Two M6 screws hold a joint sleeve to the 1 mm steel side of a busbar casing, and this part gives them their threads from behind. Taking the midpoint between the screws as datum, they sit 25 mm above and below it, behind 8.7 mm holes in the side. The side ends 23 mm away towards the joint. It also has an upright round-ended slot, 42 x 10 mm, centred 9.5 mm towards that end, which may be used for location. An insulator behind leaves a space 84 mm high and 7.5 mm deep. With a joint at mid-span, each screw carries about 1.7 kN sideways. 80,000 a year.

One millimetre of side sheet is thin for a thread that carries 1.7 kN, so I back it with a 1.5 mm galvanised plate, 28 x 68 mm, which spreads the load when spot welded to the side. Two 8.7 mm holes take bought M6 clinch nuts. With 4 mm nut bodies the stack is 5.5 mm deep, inside the 7.5 mm available.

The plate has to land with its holes in line before welding. An embossed bead, 40 x 8 mm on top and 41.2 x 9.2 mm at its foot, drops into the side's slot with 0.4 mm of play all round. It stands only 0.6 mm high, so it stays below the side's outer face. The plate reaches 19 mm towards the joint and 9 mm the other way, which takes in both bead and nuts. At 80,000 a year, embossing, piercing and blanking in a press is the obvious route.

The model, in CadQuery:

```python
"""Nut plate. Carries two M6 nuts behind a fixing face; its bead locates it in the side's slot."""

import cadquery as cq

BOLT_X = 80
BOLT_PITCH = 50
NUT_HOLE = 8.7
BEAD_X = 70.5
BEAD = (40, 8)
BEAD_R = 3.9
BEAD_H = 0.6
NUT_PLATE, NUT_PLATE_AT, NUT_PLATE_T = (28, 68), (-5, 0), 1.5


def embossed(body, at, top, r, height, t):
    """Raises a rib along y, with walls at 45 degrees, from the top (z = 0) of a sheet t thick."""
    # The block starts below the face, so that the chamfer ends exactly at the face.
    rib = (
        cq.Workplane("XY", origin=(*at, -height))
        .rect(top[1] + 2 * height, top[0] + 2 * height)
        .extrude(2 * height)
        .edges("|Z")
        .fillet(r + height)
        .faces(">Z")
        .edges()
        .chamfer(height)
    )
    return body.union(rib).cut(rib.translate((0, 0, -t)))


PLATE_NUTS = [(0, s * BOLT_PITCH / 2) for s in (-1, 1)]

plate = (
    cq.Workplane("XY")
    .center(*NUT_PLATE_AT)
    .rect(*NUT_PLATE)
    .extrude(-NUT_PLATE_T)
    .edges("|Z")
    .fillet(NUT_PLATE_T)
)
plate = embossed(plate, (BEAD_X - BOLT_X, 0), BEAD, BEAD_R, BEAD_H, NUT_PLATE_T)
plate = plate.copyWorkplane(cq.Workplane("XY")).pushPoints(PLATE_NUTS).hole(NUT_HOLE)

result = plate
```
